A glass lifting head hangs from its crane adapter by a horizontal arm, and this is the arm's main member. Measured from the axis of the cross pin that locks it, the face of the upright post it is welded to lies 115 mm ahead, and the adapter's end stop lies 143 mm behind. The adapter's socket is 122 mm high and 92 mm wide inside. The 25 mm pin runs in a welded boss of 40 mm outside diameter, across the arm at mid-height. With an 800 kg pane held upright, the arm carries about 10 kN·m at the pin, and its rear end presses up on the socket with about 70 kN. A 12 mm end plate, welded inside the tube 7 mm in from its rear end, stiffens it there. It works outdoors, and 60 are made a year.

A bending moment of 10 kN·m in a socket 122 × 92 mm calls for a deep hollow section. I take S355 rectangular tube, 120 × 90 × 6 mm, which leaves 1 mm on every side. At the pin, with the boss holes taken off, its section modulus is about 75,000 mm³, so it sees 133 MPa.

The tube is sawn square to 257 mm. That reaches from the post to 142 mm behind the pin and stops 1 mm short of the end stop, so the pin and not the stop sets the position. The long lever also keeps the end force down: 10 kN·m / 0.142 m = 70 kN. The 6 mm walls are not left to bear that alone: the end plate keeps the tube's end square, and the arm must not be loaded without it.

One 40.2 mm hole through both side walls takes the boss. It lies at mid-height, where bending stress is low. The arm is painted after welding.

The part in FreeCAD (millimetres):

```python
"""Neck arm, lying along z with its front toward +z and its height along x. z counts from the head's tilt axis, 715 mm ahead of the cross pin."""

import FreeCAD as App
import Part
from FreeCAD import Vector

NECK_POST_TUBE = (110, 90, 6, 9)
NECK_ARM_TUBE = (120, 90, 6, 9)
WELD_PLAY = 0.2
NECK_X = -545
NECK_ARM_END = -858
ADAPTER_PIN_X = -715
BOSS_D = 40


def rounded_bar(width, height, radius, start, end):
    """A bar along z, centred on the axis, with its four long edges rounded."""
    bar = Part.makeBox(width, height, end - start, Vector(-width / 2, -height / 2, start))
    return bar.makeFillet(radius, [e for e in bar.Edges if e.BoundBox.ZLength > 1])


NECK_BACK = NECK_X - NECK_POST_TUBE[0] / 2
width, height, wall, radius = NECK_ARM_TUBE
start = NECK_ARM_END + 1
end = NECK_BACK
d = BOSS_D + WELD_PLAY

outer = rounded_bar(width, height, radius, start, end)
inner = rounded_bar(width - 2 * wall, height - 2 * wall, radius - wall, start, end)
bore = Part.makeCylinder(d / 2, height + 20, Vector(0, -height / 2 - 10, ADAPTER_PIN_X), Vector(0, 1, 0))
tube = outer.cut(inner).cut(bore)

result = tube
Part.show(result)
```
